Inside the hollow rod of a hydraulic shaker leg, oil for a ball joint has to travel from a distributor near the piston up to the joint's seat. Both have a 16 mm socket on the rod's axis. Measured from the floor of the lower socket, which is 25 mm deep, the upper socket's floor lies at 421 mm and its mouth at 404 mm. Pressure is 280 bar with peaks of 340. Spent oil runs down outside the part, in the rod's 36 mm bore, and must not mix with the feed. The whole leg shakes at up to 100 Hz, and the distance between the sockets varies a little from leg to leg. 36 pieces a year.

A plain pipe with an O-ring at each end will do: it can be pushed in, and it seals without being tightened. I make it 418 mm long, 3 mm less than the distance between the floors. The lower end is bonded, and the upper one slides and takes up the differences.

Outside it is ground to 15.92 mm for the sockets; the bore is 8 mm. Each ring's groove lies 8 mm from its end, inside even the shallower socket. It leaves 2.5 mm of wall, where 340 bar makes about 75 MPa, which is little for S355.

The oil also squeezes the pipe lengthwise, with 199 mm² x 34 MPa = 6.8 kN. It would buckle at about 35 kN, so it needs no support on the way. The ends are turned and chamfered to pass the rings in unharmed.

The model, in CadQuery:

```python
"""Rod pipe. The origin is at its middle and z points up to the joint's seat, so the floor of the lower socket lies at z = -209."""

import cadquery as cq

LOWER_BALL = 200
PISTON_AT = -349
SPOOL_L = 120
PIPE_D, PIPE_BORE, PIPE_PLAY, PIPE_SOCKET = 16, 8, 3, 25
CUP_SOCKET = -93
ROD_PIPE_ENDS = (PISTON_AT + SPOOL_L / 2 - PIPE_SOCKET, LOWER_BALL + CUP_SOCKET)


def spin(profile):
    """Revolves (r, z) points about z."""
    return cq.Workplane("XZ").polyline(profile).close().revolve(360, (0, 0), (0, 1))


def groove(r, root, start, end):
    return [(r, start), (root, start), (root, end), (r, end)]


PIPE_R, PIPE_RING = PIPE_D / 2 - 0.04, 8


def oil_pipe(ends):
    """A pipe with a ring's groove near each end: bonded on the floor of its lower socket, and free to slide in the upper one."""
    half = (ends[1] - ends[0] - PIPE_PLAY) / 2
    end = [*groove(PIPE_R, 6.5, half - PIPE_RING - 1.5, half - PIPE_RING + 1.5), (PIPE_R, half - 1), (PIPE_R - 1, half), (PIPE_BORE / 2, half)]
    return [(r, -z) for r, z in end[::-1]] + end


ROD_PIPE = oil_pipe(ROD_PIPE_ENDS)

result = spin(ROD_PIPE)
```
